A manipulator's lower control box stands on two posts behind its column. This part joins the box to the posts.

- Posts: 25 mm square steel tube, vertical, with centres 116 mm apart. The part lies against their rear faces.
- Box: sheet steel, 150 wide and 196 high, centred between the posts, with a 1.5 mm back.
- Five M5 x 8 screws come from inside the box. From its centre they are at (±32.5, 27), (±32.5, -66) and (-36, -28) mm. The first four also hold 1 mm thick rails; the last is the earth screw, with a 1 mm tag.
- The space behind is closed in by the column, so no nuts can be held there, and screw ends should not stick out.
- Box and contents weigh about 3 kg.

The weight is trivial; access decides the design. With no hand behind it, the plate itself has to hold the threads.

It is a flat plate of S235, 6 mm thick, laser-cut. An M5 x 8 screw passes 1 mm of rail or tag and 1.5 mm of box, which leaves 5.5 mm in the plate: more than one diameter of thread, with no end showing behind. In a plate thinner than that, the screw ends would stick out.

The plate is 141 mm wide, exactly over the outsides of both posts, and is welded to them. At 180 mm high it stays 8 mm inside the box's edges above and below, so the box hides it. All five holes lie between the posts, clear of the tubes.

The threads are tapped after welding, so heat and spatter can't spoil them. The earth screw reaches the steelwork through the same plate.

The part in build123d (millimetres):

```python
"""Carrier plate."""

from functools import cache
from build123d import *

PLATE = 6
POST_TUBE = (25, 25, 3, 4)
POST_W = POST_TUBE[0]
POST_Y = 58
LOWER_BOX = (150, 196, 98)
LOWER_RAILS = (27, -66)
LOWER_RAIL_L = 130
LOWER_EARTH = (-36, -28)
CUT = Mode.SUBTRACT
BOTH = (-1, 1)


def holes(d, points):
    with Locations(*points):
        Circle(d / 2, mode=CUT)


@cache
def flat(length, width, thickness, corner=0, drilled=()):
    """A rectangular plate on z = 0, with holes (diameter, x, y)."""
    with BuildPart() as plate:
        with BuildSketch():
            RectangleRounded(length, width, corner) if corner else Rectangle(length, width)
            for d, x, y in drilled:
                holes(d, [(x, y)])
        extrude(amount=thickness)
    return plate.part


def pattern(d, points):
    return tuple((d, x, y) for x, y in points)


def rail_screws(x, y, length):
    return [(x + s * length / 4, y) for s in BOTH]


def lower_box_screws():
    return [p for y in LOWER_RAILS for p in rail_screws(0, y, LOWER_RAIL_L)] + [LOWER_EARTH]


result = flat(2 * POST_Y + POST_W, LOWER_BOX[1] - 16, PLATE, 3, pattern(5, lower_box_screws()))
```
